Two swinging arms hang between an upper and a lower plate, on a web 111 mm high. I want one plate for both places, 80 a year. Origin midway between the pivots, 54 mm ahead of their line.

- Pivot pins: 20 mm, at 265 to each side. Each pushes sideways with 1.25 kN.
- Web: 21 to 41 mm ahead of the pivot line, M6 threads in its edge at ±75, ±140 and ±200.
- Covers: M4 screws 8 mm behind the pivot line, at ±100 and ±175.
- A motor drive is screwed against both plates' rear edges, 36 mm behind the pivot line, by M4 in the middle, 119 mm apart.
- Each arm has a 10 mm stop pin, 38 from its pivot. With the arm ahead, the pin stands 128° round from straight ahead, on the inner side. It must stop at -2 and 47° of outward swing, with 128 N m.
- Roof the gear guards, which reach 54.5 from the pivots, 14 to 38° inward of straight ahead, then run on inward along the web's front, 2.5 mm thick.

The drive's holes lie 4 mm outside the web, which puts them in the middle of an 8 mm plate; an M4 thread then has 2 mm on each side. So 8 mm it is, in 6061-T6, laser-cut, with the pivot holes reamed and the stop slots milled.

The stop is a curved slot, 10.2 mm wide, round each pivot. That leaves the pin 0.1 mm on each side, less than a laser cut surely holds through 8 mm, so the slots are milled to size in one set-up with the pivot holes. At its end the pin presses with 128 N m / 38 mm = 3.4 kN, or 45 MPa over the 7.5 mm that it reaches in. The stop thus needs no piece of its own. The pivot pins press with only 8 MPa.

The ends are rounded at 36 mm about the pivots. On the front edge an ear by each pivot reaches about 56 mm out and covers the guard. Between the ears the plate is a plain strip, 79.5 mm wide.

The M6 holes are countersunk, so covers can slide over the face. The outline is symmetrical, so the lower plate is the same piece turned over; its slots simply stay empty.

CAD program (CadQuery, mm):

```python
"""Beam plate, as the upper one lies. x is forward, y to the left.

The origin lies midway between the pivots but 54 mm ahead of their line, on the face that meets the web.
"""

import math
import cadquery as cq

CLEARANCE = {3: 3.4, 4: 4.5, 5: 5.5, 6: 6.6, 8: 9, 10: 11}
WEB_X = (-33, -13)
BEAM_THICK = 8
BEAM_REAR = -90
BEAM_SCREWS = (-200, -140, -75, 75, 140, 200)
HOUSING_SCREWS = (-62, 100)
BEAM_COVER_SCREW = (-62, 175)
PIVOT_X, PIVOT_Y, SWING = -54, 265, 45
MODULE = 1.5
SECTOR_TEETH = 66
SWING_STOP = (10, 38, 128)
SWING_ENDS = (-2, SWING + 2)
SHUTTER = MODULE * (SECTOR_TEETH + 2) / 2
GUARD_THICK = 2.5
PIVOT_SPIGOT = 20


def polar(length, angle, centre=(0, 0)):
    return centre[0] + length * math.cos(math.radians(angle)), centre[1] + length * math.sin(math.radians(angle))


def with_mirror(points):
    """Points on the left, followed by their mirror images on the right in reverse order."""
    return [*points, *((x, -y) for x, y in points[::-1])]


radius, (pin, reach, angle) = PIVOT_X - BEAM_REAR, SWING_STOP
pivot = (PIVOT_X, PIVOT_Y)

# they stop the arms
first, middle, last = (turn - angle for turn in (SWING_ENDS[0], SWING / 2, SWING_ENDS[1]))
inner, outer = reach - (pin + 0.2) / 2, reach + (pin + 0.2) / 2
slot = (
    cq.Workplane("XY")
    .moveTo(*polar(outer, first, pivot))
    .threePointArc(polar(outer, middle, pivot), polar(outer, last, pivot))
    .tangentArcPoint(polar(inner, last, pivot), relative=False)
    .threePointArc(polar(inner, middle, pivot), polar(inner, first, pivot))
    .tangentArcPoint(polar(outer, first, pivot), relative=False)
    .close()
    .extrude(BEAM_THICK)
)

# The ear at each end roofs the guard.
corners = [
    (BEAM_REAR, PIVOT_Y + radius),
    (PIVOT_X + 0.6 * radius, PIVOT_Y + radius),
    polar(SHUTTER + 6, -8, pivot),
    (WEB_X[1] + GUARD_THICK, PIVOT_Y - 38),
]
plate = (
    cq.Workplane("XY")
    .polyline(with_mirror(corners))
    .close()
    .extrude(BEAM_THICK)
    .edges("|Z")
    .filter(lambda e: abs(e.Center().y) < PIVOT_Y - 30)
    .fillet(20)
    .edges("|Z and >X")
    .fillet(8)
    .edges("|Z and (>Y or <Y)")
    .fillet(radius)
)
plate = (
    plate.faces(">Z")
    .workplane(origin=(0, 0, BEAM_THICK))
    .pushPoints(with_mirror([pivot]))
    .hole(PIVOT_SPIGOT)
    .pushPoints([(sum(WEB_X) / 2, y) for y in BEAM_SCREWS])
    .cskHole(CLEARANCE[6], 2.24 * 6, 90)  # for ISO 10642 screws
    .pushPoints(with_mirror([HOUSING_SCREWS, BEAM_COVER_SCREW]))
    .hole(4)
)
plate = plate.cut(slot).cut(slot.mirror("XZ"))
plate = plate.cut(cq.Workplane("YZ", origin=(BEAM_REAR, 0, BEAM_THICK / 2)).circle(4 / 2).extrude(9))

result = plate
```
